Two cameras look forward from the brow of a patrol robot and need a weatherproof hood with a window.

x is across, y to the rear, z the height above ground.
- Lens axes at x = ±19, z = 1126, with their tips at y = -81. The larger barrel is 26 mm across.
- Window: dark glass with a germanium inlay for the one camera that is thermal, 80 x 46 x 1.5 mm, with a 0.5 mm foam tape 4 mm wide round its edge. It must lie flush.
- The hood sits on a plastic cap, 3 mm thick, top at z = 1163, whose front slopes 26 degrees from upright. An opening, 82 mm wide at its foot and 86 at the top, lets the cameras through; it runs from y = -96, z = 1062 on the slope to y = 10 on the top.
- The cameras should see the ground close ahead.
- Over the middle, a light bar's stand begins at y = 32, and the bar's underside is at z = 1191.
- Sun and frost; 100 a year.

The hood is hollow, undercut and fitted to a sloping, crowned surface. A mould would need slides, so at 100 a year it is sintered in PA12, then filled and painted against weather.

It is 92 mm wide and covers the cap's opening down to z = 1094. It runs from y = -94 to 18, with its top at z = 1172, clear of the light bar. The underside follows the cap with 0.2 mm for adhesive.

The front has a pocket 2 mm deep, for 1.5 mm of glass on 0.5 mm of tape. It is 0.6 mm wider and higher than the glass, because nylon shrinks more than glass in the frost, by 0.3 mm over 80 mm and 40 degrees, and the tape lets it slide. Behind the 4 mm ledge a 72 x 38 mm opening clears both barrels, and the lens tips stay 6.5 mm behind the front wall.

Below the window the hood is scooped out along the slope. The view down owes nothing to this, for the window stands ahead of the slope: from the middle of a lens, the opening's lower edge cuts the view only 69 degrees under the level. How near the ground comes into view is up to the lenses: their axes are level, and a field that reaches 30 degrees down meets the ground 1.95 m ahead.

The scoop fills the lower end of the cap's opening, but not tightly: slits of 1.1 to 1.6 mm at its sides and 0.6 mm along its lip would let rain in. So they are filled with elastic sealant when the hood is bonded on, with a bead of about 150 mm that can be reached from outside. The cap's edge lies 4 mm lower than the lip, and there the sealant is smoothed off in line with the slope, so that water runs over it.

The model, in build123d:

```python
"""Camera housing. Raised on the brow; the scoop under it fills the lower end of the cap's opening, and sealant the slits round it."""

import math
from build123d import *

WALL = 3  # of the hood's floor and roof
DRAFT = 3
GLUE_GAP = 0.2
SEAM = 0.4
BODY_Z, BODY_TOP = 648, 1148
BODY_X = 185
BODY_FRONT = -262
SIDE_LEAN = 6
FRONT_LEAN = 26
SIDE_DEPTH = 16
BROW_R = 45
FACE_HEAD = 434
FACE_BACK, FACE_EDGE, FACE_BEVEL, FACE_CROWN, CROWN_R = -4, 16, 10, 32, 1400
CAP_Z, CAP_REAR = 1163, 158
HOUSING_W, HOUSING_FRONT, HOUSING_FOOT, HOUSING_BROW, HOUSING_TOP = 92, -91, 1094, 1152, 1172
HOUSING_REAR, HOUSING_SCOOP = 22, 28
PANE_W, PANE_H, PANE_T = 80, 46, 1.5
PANE_TAPE, PANE_LEDGE = 0.5, 4  # foam tape lets the housing grow under the glass


def sin(degrees):
    return math.sin(math.radians(degrees))


def cos(degrees):
    return math.cos(math.radians(degrees))


def tan(degrees):
    return math.tan(math.radians(degrees))


def path(corners, closed=False):
    """Straights and arcs through corners (x, y) or (x, y, radius)."""
    points, runs = [Vector(c[0], c[1]) for c in corners], []
    for k, (corner, point) in enumerate(zip(corners, points)):
        if len(corner) < 3 or not corner[2]:
            runs.append((point,))
            continue
        back, on = (points[k - 1] - point).normalized(), (points[(k + 1) % len(points)] - point).normalized()
        half = back.get_angle(on) / 2
        leg = corner[2] / tan(half)
        runs.append((point + back * leg, point + (back + on).normalized() * (corner[2] / sin(half) - corner[2]), point + on * leg))
    edges = []
    for k, run in enumerate(runs):
        if len(run) == 3:
            edges.append(Edge.make_three_point_arc(*run))
        following = runs[(k + 1) % len(runs)][0]
        if (closed or k + 1 < len(runs)) and (following - run[-1]).length > 1e-4:
            edges.append(Edge.make_line(run[-1], following))
    return Wire(edges)


def outline(corners):
    """The face within corners, looking along +z."""
    area = sum(a[0] * b[1] - a[1] * b[0] for a, b in zip(corners, [*corners[1:], corners[0]]))
    return Face(path(list(corners) if area > 0 else list(corners)[::-1], closed=True))


def shifted(corners, by, closed=True):
    """The corners of a line that runs so far to the left of the given one; radii follow."""
    points, out = [Vector(c[0], c[1]) for c in corners], []
    for k, (corner, point) in enumerate(zip(corners, points)):
        a = (point - points[k - 1]).normalized()
        b = (points[(k + 1) % len(points)] - point).normalized()
        if not closed:
            a, b = (b if k == 0 else a), (a if k == len(points) - 1 else b)
        moved = point + Vector(-a.Y - b.Y, a.X + b.X) * (by / (1 + a.dot(b)))
        radius = corner[2] - math.copysign(1, a.cross(b).Z) * by if len(corner) > 2 and corner[2] else 0
        out.append((moved.X, moved.Y, max(radius, 0)))
    return out


def inset(corners, by):
    """The corners of a closed outline, moved inward."""
    area = sum(a[0] * b[1] - a[1] * b[0] for a, b in zip(corners, [*corners[1:], corners[0]]))
    return shifted(corners, math.copysign(1, area) * by)


def mirrored(half):
    """A whole row of corners from its half at x > 0."""
    return [*half, *((-c[0], *c[1:]) for c in half[::-1])]


def oblong(width, length, radius):
    return outline([(i * width / 2, j * length / 2, radius) for i, j in ((1, -1), (1, 1), (-1, 1), (-1, -1))])


BROW_LEG = BROW_R * tan((90 - FRONT_LEAN) / 2)


def flank_x(z, depth=0):
    return BODY_X - (z - BODY_Z) * tan(SIDE_LEAN) - depth / cos(SIDE_LEAN)


def front_y(z):
    return BODY_FRONT + (z - BODY_Z) * tan(FRONT_LEAN)


def brow(share, beyond=0):
    """The plane across the body's front, so far round the brow (0 to 1) and then straight on."""
    lean = FRONT_LEAN + (90 - FRONT_LEAN) * share
    out = Vector(0, -cos(lean), sin(lean))
    origin = Vector(0, front_y(BODY_TOP) + BROW_LEG, BODY_TOP - BROW_R) + out * BROW_R + Vector(0, sin(lean), cos(lean)) * beyond
    return Plane(origin, x_dir=(1, 0, 0), z_dir=Vector(1, 0, 0).cross(out))


CAP_FOOT = FACE_HEAD + SEAM + BROW_LEG - (BODY_TOP - BODY_Z) / cos(FRONT_LEAN)


def cap_body(wall=0, more=0):
    """The cap as a solid, its front's section carried over the brow to the rear, wall under the outside; more runs it on past its rim."""
    def section(share, beyond=0):
        plane, ease = brow(share, beyond), share * share * (3 - 2 * share)
        crown = FACE_CROWN + (CAP_Z - BODY_TOP - FACE_CROWN) * ease - wall
        back, edge = FACE_BACK - more, FACE_EDGE - 10 * ease - wall * tan(22.5)
        wide, half = (flank_x(plane.from_local_coords((0, out)).Z, SIDE_DEPTH + SEAM + wall) for out in (back, edge))
        sag = (half - FACE_BEVEL) ** 2 / (2 * CROWN_R) * (1 - 0.995 * ease)
        a, b, c, d, e, f = (Vector(*p) for p in mirrored([(wide, back), (half, edge), (half - (crown - sag - edge), crown - sag)]))
        lines = [Edge.make_line(p, q) for p, q in ((a, b), (b, c), (d, e), (e, f), (f, a))]
        return plane * Face(Wire([*lines[:2], Edge.make_bezier(c, Vector(0, crown + sag), d), *lines[2:]]))

    with BuildPart() as body:
        loft([section(0, CAP_FOOT - more), section(0)])
        loft([section(k / 6) for k in range(7)])
        extrude(section(1), CAP_REAR + 20 - front_y(BODY_TOP) - BROW_LEG, dir=(0, 1, 0))
        split(bisect_by=Plane((0, CAP_REAR - wall, BODY_TOP + FACE_BACK), z_dir=(0, -cos(DRAFT), -sin(DRAFT))))
    return body.part


def front_skin(z, out):
    return front_y(z) - out / cos(FRONT_LEAN), z


SCOOP_LIP = front_skin(HOUSING_FOOT - HOUSING_SCOOP, FACE_CROWN)


def pane_opening():
    return oblong(PANE_W - 2 * PANE_LEDGE, PANE_H - 2 * PANE_LEDGE, 3)


side = [(HOUSING_FRONT, HOUSING_FOOT, 4), (HOUSING_FRONT, HOUSING_BROW, 5), (HOUSING_FRONT + 36, HOUSING_TOP, 12), (HOUSING_REAR - 8, HOUSING_TOP - 3, 4), (HOUSING_REAR, CAP_Z - 5), (-20, CAP_Z - 14), front_skin(HOUSING_FOOT, 10)]
half, floor, front_wall = HOUSING_W / 2, HOUSING_FOOT + WALL, WALL + PANE_TAPE
with BuildPart() as housing:
    extrude(Plane.YZ * outline(side), half, both=True)
    fillet([e for e in housing.edges() if abs(abs(e.center().X) - half) < 0.01 and abs(e.center().Y - HOUSING_FRONT) < 0.01], 3)
    add(cap_body(-GLUE_GAP, 4), mode=Mode.SUBTRACT)
    extrude(Plane.YZ * outline([SCOOP_LIP, (SCOOP_LIP[0], SCOOP_LIP[1] - 5), front_skin(floor, FACE_CROWN - 21), front_skin(floor, FACE_CROWN + 1), front_skin(HOUSING_FOOT, FACE_CROWN)]), half - 6, both=True)
    extrude(Plane.YZ * outline([front_skin(SCOOP_LIP[1], FACE_CROWN + 1), front_skin(HOUSING_FOOT, FACE_CROWN - 18), front_skin(HOUSING_FOOT, FACE_CROWN + 1)]), half - 8, both=True, mode=Mode.SUBTRACT)
    extrude(Plane.YZ * outline([(HOUSING_FRONT + front_wall, floor), inset(side, front_wall)[1], inset(side, WALL)[2], (HOUSING_REAR - 14, HOUSING_TOP - 3 - WALL), (HOUSING_REAR - 14, floor)]), half - 4, both=True, mode=Mode.SUBTRACT)
    pane = Plane.XZ.offset(-HOUSING_FRONT) * Pos(0, (HOUSING_FOOT + HOUSING_BROW) / 2)
    extrude(pane * oblong(PANE_W + 0.6, PANE_H + 0.6, 5), -PANE_T - PANE_TAPE, mode=Mode.SUBTRACT)
    extrude(pane * pane_opening(), -front_wall - 1, mode=Mode.SUBTRACT)

result = housing.part
```
